When the operator isn't teaching a path, the hand pendant needs a place on the side of the machine. Design that place.

It goes on the flat outer face of an aluminium column. The column has two M4 threads on a level line, 21 mm apart, in a 4 mm wall.

The pendant's hanger rests on a level ledge. It wants at least 18 mm of flat depth and 35 mm of width, and it must lift straight off with one hand.

Above the screws there is a 5 mm hole for a belt-setting key. Its centre is 10 mm above the screw line and 8 mm in front of the middle between the screws. Keep it open.

Below the screws there are two 9 mm holes, for the M5 screws that hold the cross beam and for their 4 mm key. Their centres are 18 mm below the screw line, 5 and 22 mm in front of the same middle. Those screws are in before this piece goes on. Leave room for the key.

Take 50 N at the ledge's outer edge, for someone who tugs on the cable. Gloves, bare hands and silicone will touch it. 300 a year.

One bend makes both a back and a ledge, so this is a laser-cut piece of stainless sheet, 1.52 mm thick. Stainless needs no paint that hands and glue scrapers would wear off, and tumbling takes the burr away.

The piece is 44 mm wide. The ledge reaches 23 mm from the column, which leaves 20 mm flat beyond the inside of the bend. A 50 N tug at the edge gives 50 × 23 / (44 × 1.52² / 6) = 68 MPa where the back meets the column, well below the steel's yield.

The back rises 20 mm, with two 4.5 mm holes 14 mm above the ledge's underside. The screw heads stay clear of the bend, and the top edge stops 1.5 mm below the key's hole. Free corners are rounded to 3 mm, because people brush past.

The ledge's underside lies 4 mm above the centres of the beam's screws. Their key needs 2.3 mm, so it passes. Their 8.5 mm heads need 4.25 mm, so the hook comes off before those screws are taken out.

I leave the ledge without an upturned lip. The pendant lifts or slides straight off, at the price that a hard knock can push it off.

The model, in build123d:

```python
"""Pendant hook. x points out from the column's face, y to the machine's rear, z up.
The origin lies on that face, midway between the screws and 14 below their line, level with the ledge's underside."""

from math import radians, tan
from typing import NamedTuple
from build123d import *

RIGHT = (1, 0, 0)
LEFT = (-1, 0, 0)
REAR = (0, 1, 0)
BOTH = (-1, 1)
UNDER = (Align.CENTER, Align.CENTER, Align.MAX)
G18, G14 = 9.73, 13.16  # ISO 228 pipe threads G1/8 and G1/4
PITCH = {3: 0.5, 4: 0.7, 5: 0.8, 6: 1, 8: 1.25, G18: 0.907, G14: 1.337}
CLEARANCE = {3: 3.4, 4: 4.5, 5: 5.5, 6: 6.6, 8: 9}
SHEET = 1.52
REAM_LEAD = 0.5
HOOK_WIDTH = 44
HOOK_REACH = 23
HOOK_HEIGHT = 20
HOOK_FIX_Z = 14
HOOK_CORNER = 3


class Holes(NamedTuple):
    """Like holes: where their mouths lie, the way in, and the depth of the full diameter or of the thread."""
    points: list
    along: tuple
    d: float
    depth: float
    through: bool = True
    tap: float = 0
    sink: float = 0
    bore: tuple = None
    reamed: bool = False

    @property
    def drilled(self):
        return self.depth + (0 if self.through else 3 * PITCH[self.tap] if self.tap else REAM_LEAD * self.reamed)

    @property
    def drill_d(self):
        """What the drill makes, ahead of a reamer; over 13, drills come in half millimetres."""
        return self.d if not self.reamed else round(self.d - 0.2, 1) if self.d < 13 else round(self.d) - 0.5

    def seats(self, lift=0):
        """A place at each mouth, lifted out of the hole by so much, with z pointing out."""
        out = -Vector(self.along)
        across = RIGHT if abs(out.X) < 0.5 else REAR
        return [Plane(Vector(point) + out * lift, x_dir=across, z_dir=out).location for point in self.points]

    def exits(self, lift=0):
        """The same at the far end of each hole."""
        return [seat * Rot(180, 0, 0) for seat in self.seats(-self.depth - lift)]


def clear(size, depth, along, points):
    return Holes(points, along, CLEARANCE[size], depth)


HOOK_HOLES = clear(4, SHEET, LEFT, [(SHEET, s * 10.5, HOOK_FIX_Z) for s in BOTH])


def half_section(*points):
    """A sketch to revolve about z, from (radius, z) points."""
    with BuildSketch(Plane.XZ) as half:
        Polygon(*points, align=None)
    return half.sketch


def hole_form(holes):
    """The room that drill, tap and counterbore leave, with its mouth at the origin."""
    r = holes.drill_d / 2
    with BuildPart() as form:
        Cylinder((holes.tap or holes.d) / 2, holes.depth + 0.01 * holes.through, align=UNDER)
        if not holes.through:
            revolve(half_section((0, 0), (0, -holes.drilled - r * tan(radians(31))), (r, -holes.drilled), (r, 0)), Axis.Z)
        if holes.sink:
            Cone(r, holes.sink / 2, holes.sink / 2 - r, align=UNDER)
        if holes.bore:
            Cylinder(holes.bore[0] / 2, holes.bore[1], align=UNDER)
    return form.part


def drill(*sets):
    """Cuts sets of holes in the piece that is being built."""
    for holes in sets:
        form = hole_form(holes)
        add([seat * form for seat in holes.seats()], mode=Mode.SUBTRACT)


def strip(x, y, mode=Mode.ADD):
    """A rectangle between two values of x and of y in the sketch that is being drawn."""
    Polygon((x[0], y[0]), (x[1], y[0]), (x[1], y[1]), (x[0], y[1]), align=None, mode=mode)


def extrude_y(section, span):
    """Extrudes a section in (x, z) between two values of y."""
    extrude(Plane.XZ.offset(-span[0]) * section, span[1] - span[0], dir=REAR)


def bent_angle(leg_x, leg_y, thick):
    """Sheet bent square, inside radius one thickness; the outer faces lie on +x and +y."""
    with BuildSketch() as section:
        strip((0, leg_x), (0, thick))
        strip((0, thick), (0, leg_y))
        fillet(section.vertices().sort_by_distance((thick, thick))[0], thick)
        fillet(section.vertices().sort_by_distance((0, 0))[0], 2 * thick)
    return section.sketch


with BuildPart() as hook:
    extrude_y(bent_angle(HOOK_REACH, HOOK_HEIGHT, SHEET), (-HOOK_WIDTH / 2, HOOK_WIDTH / 2))
    fillet(hook.edges().filter_by(Axis.Z).group_by(Axis.X)[-1] + hook.edges().filter_by(Axis.X).group_by(Axis.Z)[-1], HOOK_CORNER)
    drill(HOOK_HOLES)

result = hook.part
```
